A 6 V motor drives a tiny gearbox through this first gear, at up to 20,000 rpm. Distances run from the motor's mounting face.

- Shaft: 1 mm diameter, ending at 2.05, with a flat 0.3 mm from its axis over the last 1.2 mm.
- It drives a 28-tooth wheel of module 0.2, 20°, profile shift -0.45, with its axis 3.8 mm away and teeth from 0.94 to 2.10. The ratio is 2.8.
- A second wheel, 5.8 mm in diameter with its axis 3.6 mm away, begins at 2.49 and must never be touched, though the rotor has end play.
- A fixed plate ends at 0.8. It has a 4 mm hole round the shaft, in which the motor's boss stands up to 0.7.
- Stall torque 1.2 mN·m, in both directions.
- Greased; 20,000 a year.

Ten teeth give the 2.8 ratio. So few would be undercut, so the profile is shifted by +0.45, which matches the wheel's shift and keeps the 3.8 mm centres. The tip comes to 2.58 mm.

Stall puts only 1.2 N on the teeth, but they see far more cycles than any others in the gearbox. Hence case-hardened 16MnCr5. Metal injection moulding forms the teeth and the flatted bore together, which saves broaching a 1 mm hole.

The bore is 1.02 mm with its flat at 0.32 mm. It slips on by hand, the flat carries the torque and retaining compound holds it. At 1.2 mm wide it is as long as the shaft's flat and ends flush with the shaft. That leaves 0.44 mm to the second wheel, which it would otherwise strike, since the two overlap as seen from the end.

The part in build123d (millimetres):

```python
"""Motor pinion. It slips onto the shaft's flat as far as the flat goes, and retaining compound keeps it there.

z = 0 is the end that lies flush with the shaft's, 2.05 from the motor's mounting face; z runs toward the motor.
"""

import functools
import math
from build123d import *

MODULE = 0.2
PINION_TEETH = 10
SHIFT = 0.45
PRESSURE_ANGLE = 20
MOTOR_PINION_W = 1.2
SLIP = 0.02
SHAFT_D = 1
SHAFT_FLAT = 0.3


def patch(x0, x1, y0, y1):
    """A rectangle between these limits."""
    with BuildSketch() as outline:
        with Locations(((x0 + x1) / 2, (y0 + y1) / 2)):
            Rectangle(abs(x1 - x0), abs(y1 - y0))
    return outline.sketch


def tip_d(module, teeth, shift=0):
    return module * (teeth + 2 + 2 * shift)


@functools.cache
def toothed(module, teeth, shift=0, backlash=0):
    """The outline of an involute spur gear with one tooth on +x."""
    angle = math.radians(PRESSURE_ANGLE)
    base, tip = module * teeth / 2 * math.cos(angle), tip_d(module, teeth, shift) / 2
    foot = tip - 2.25 * module
    half = (math.pi / 2 + 2 * shift * math.tan(angle) - backlash / module) / teeth + math.tan(angle) - angle
    rolls = [math.sqrt(max(r / base, 1) ** 2 - 1) for r in (foot, tip)]
    rolls = [rolls[0] + (rolls[1] - rolls[0]) * k / 4 for k in range(5)]
    flank = [(base * math.hypot(1, t), half - t + math.atan(t)) for t in rolls]

    def at(r, a):
        return r * math.cos(a), r * math.sin(a)

    with BuildSketch() as outline:
        with BuildLine():
            for k in range(teeth):
                middle, step = 2 * math.pi * k / teeth, 2 * math.pi / teeth
                for way in (-1, 1):
                    Spline([at(r, middle + way * a) for r, a in flank])
                    if foot < base:
                        Line(at(foot, middle + way * half), at(base, middle + way * half))
                ThreePointArc(at(tip, middle - flank[-1][1]), at(tip, middle), at(tip, middle + flank[-1][1]))
                ThreePointArc(at(foot, middle + flank[0][1]), at(foot, middle + step / 2), at(foot, middle + step - flank[0][1]))
        make_face()
    return outline.sketch


def d_bore(d, flat):
    with BuildSketch() as hole:
        Circle(d / 2)
        add(patch(flat, d, -d, d), mode=Mode.SUBTRACT)
    return hole.sketch


PINION_BORE = (SHAFT_D + SLIP, SHAFT_FLAT + SLIP)

with BuildPart() as pinion:
    extrude(toothed(MODULE, PINION_TEETH, SHIFT), amount=MOTOR_PINION_W)
    extrude(d_bore(*PINION_BORE), amount=MOTOR_PINION_W, mode=Mode.SUBTRACT)

result = pinion.part
```
